People should see from a distance that a robot's door is about to move, so the left leaf gets a glowing edge, lit from behind by a flexible filament 1.5 mm thick. Take the leaf's upper inner corner as datum. The leaf is 226 mm wide, with corners of 4 mm radius at the datum and 30 mm at the outer top. The inner edge runs straight down to the foot, 609 mm below the datum. The outer edge runs straight to 518 mm below the datum, then turns in at 72 mm radius. The front is bowed to 720 mm radius about the robot's middle, 4 mm beyond the inner edge. Free space round the leaf is 7.5 mm outside and 6 mm on top; the other leaf's edge is 8 mm away and gets the same light. A finger recess sets the top edge back 5.8 mm over the first 100 mm. Staff wipe it daily. Yearly need: 200.

Acrylic carries light well and bends when warm, so the guide is a laser-cut strip bent hot over a form that has the leaf's outline and bow. It is 3 mm thick across the gap and 4 mm deep, with the filament behind it for its whole length of about 1.4 m.

The gap between the leaves limits the thickness: two guides of 3 mm leave 2 mm of the 8. On top 3 mm remains, and outside 4.5 mm.

The strip runs up the inner edge, across the top, down the outer edge and 45 degrees round the foot's curve. It is bonded to the skin's edge, except over the finger recess, where it bridges about 90 mm unsupported. A finger hooking it there with 10 N bends it to about 14 MPa if it pulls forward and 19 MPa if it pushes up, which acrylic stands, but alcohol wipes may craze it and need a test.

The model, in FreeCAD:

```python
"""Left light guide, where it sits on the robot: the origin lies on the floor between the drive wheels, the front faces -y and z points up.
The leaf's upper inner corner, the datum, is at (4, -436, 866), and the leaf reaches from there toward +x."""

import math
import FreeCAD as App
import Part
from FreeCAD import Vector

FRONT = -436
FRONT_R = 720
DOOR_X, DOOR_SPLIT, DOOR_TOP, DOOR_BOTTOM = 230, 4, 866, 257
DOOR_TOP_R, DOOR_INNER_R, DOOR_FOOT_R, DOOR_SWEEP_R = 30, 4, 72, 750
DOOR_FOOT_Z = DOOR_BOTTOM + DOOR_SWEEP_R - math.sqrt((DOOR_SWEEP_R - DOOR_FOOT_R) ** 2 - (DOOR_X - DOOR_FOOT_R) ** 2)
GUIDE_T = 3
GUIDE_DEPTH = 4
GUIDE_FOOT_Z = 270
GUIDE_WRAP = 45
ASTERN = Vector(0, 1, 0)


def front_y(x):
    """Where the bowed front lies at x."""
    return FRONT + FRONT_R - math.sqrt(FRONT_R ** 2 - x ** 2)


def leaf_outline(grow=0.0):
    """The leaf seen from the front, grown by so much all round."""
    sweep_z = DOOR_BOTTOM + DOOR_SWEEP_R
    foot_end = math.degrees(math.atan2(DOOR_FOOT_Z - sweep_z, DOOR_X - DOOR_FOOT_R))
    sweep_end = -math.degrees(math.acos((DOOR_SPLIT - grow) / (DOOR_SWEEP_R + grow)))

    def arc_points(x, z, r, start, end):
        angles = [math.radians(a) for a in (start, (start + end) / 2, end)]
        return [Vector(x + (r + grow) * math.cos(a), FRONT - 10, z + (r + grow) * math.sin(a)) for a in angles]

    inner = arc_points(DOOR_SPLIT + DOOR_INNER_R, DOOR_TOP - DOOR_INNER_R, DOOR_INNER_R, 180, 90)
    outer = arc_points(DOOR_X - DOOR_TOP_R, DOOR_TOP - DOOR_TOP_R, DOOR_TOP_R, 90, 0)
    foot = arc_points(DOOR_X - DOOR_FOOT_R, DOOR_FOOT_Z, DOOR_FOOT_R, 0, foot_end)
    sweep = arc_points(0, sweep_z, DOOR_SWEEP_R, foot_end, sweep_end)
    sweep[0] = foot[-1]
    curves = [
        Part.Arc(*inner),
        Part.LineSegment(inner[-1], outer[0]),
        Part.Arc(*outer),
        Part.LineSegment(outer[-1], foot[0]),
        Part.Arc(*foot),
        Part.Arc(*sweep),
        Part.LineSegment(sweep[-1], inner[0]),
    ]
    return Part.Face(Part.Wire([c.toShape() for c in curves]))


def edge_strip(thickness, near, far):
    """A strip bent round the leaf's inner, top and outer edge, from near to far behind the bowed front."""
    bends = [(DOOR_SPLIT + DOOR_INNER_R, DOOR_TOP - DOOR_INNER_R, DOOR_INNER_R, (180, 135, 90)),
             (DOOR_X - DOOR_TOP_R, DOOR_TOP - DOOR_TOP_R, DOOR_TOP_R, (90, 75, 60, 45, 30, 15, 0)),
             (DOOR_X - DOOR_FOOT_R, DOOR_FOOT_Z, DOOR_FOOT_R, range(0, -GUIDE_WRAP - 1, -15))]
    arcs = [[(x + (r + GUIDE_T / 2) * math.cos(math.radians(a)), z + (r + GUIDE_T / 2) * math.sin(math.radians(a)), a) for a in angles] for x, z, r, angles in bends]
    top = [(x, DOOR_TOP + GUIDE_T / 2, 90) for x in range(32, DOOR_X - DOOR_TOP_R, 24)]
    stations = [(DOOR_SPLIT - GUIDE_T / 2, GUIDE_FOOT_Z, 180), *arcs[0], *top, *arcs[1], *arcs[2]]

    def across(x, z, a):
        middle = Vector(x, front_y(x), z)
        outward = Vector(math.cos(math.radians(a)), 0, math.sin(math.radians(a)))
        corners = [(near, -GUIDE_T), (far, -GUIDE_T), (far, GUIDE_T), (near, GUIDE_T), (near, -GUIDE_T)]
        return Part.makePolygon([middle + ASTERN * u + outward * v for u, v in corners])

    band = leaf_outline(thickness).extrude(ASTERN * 80).cut(leaf_outline().extrude(ASTERN * 80))
    sleeve = Part.makeLoft([across(*s) for s in stations], True, True)
    return band.common(sleeve)


result = edge_strip(GUIDE_T, 0, GUIDE_DEPTH)
Part.show(result)
```
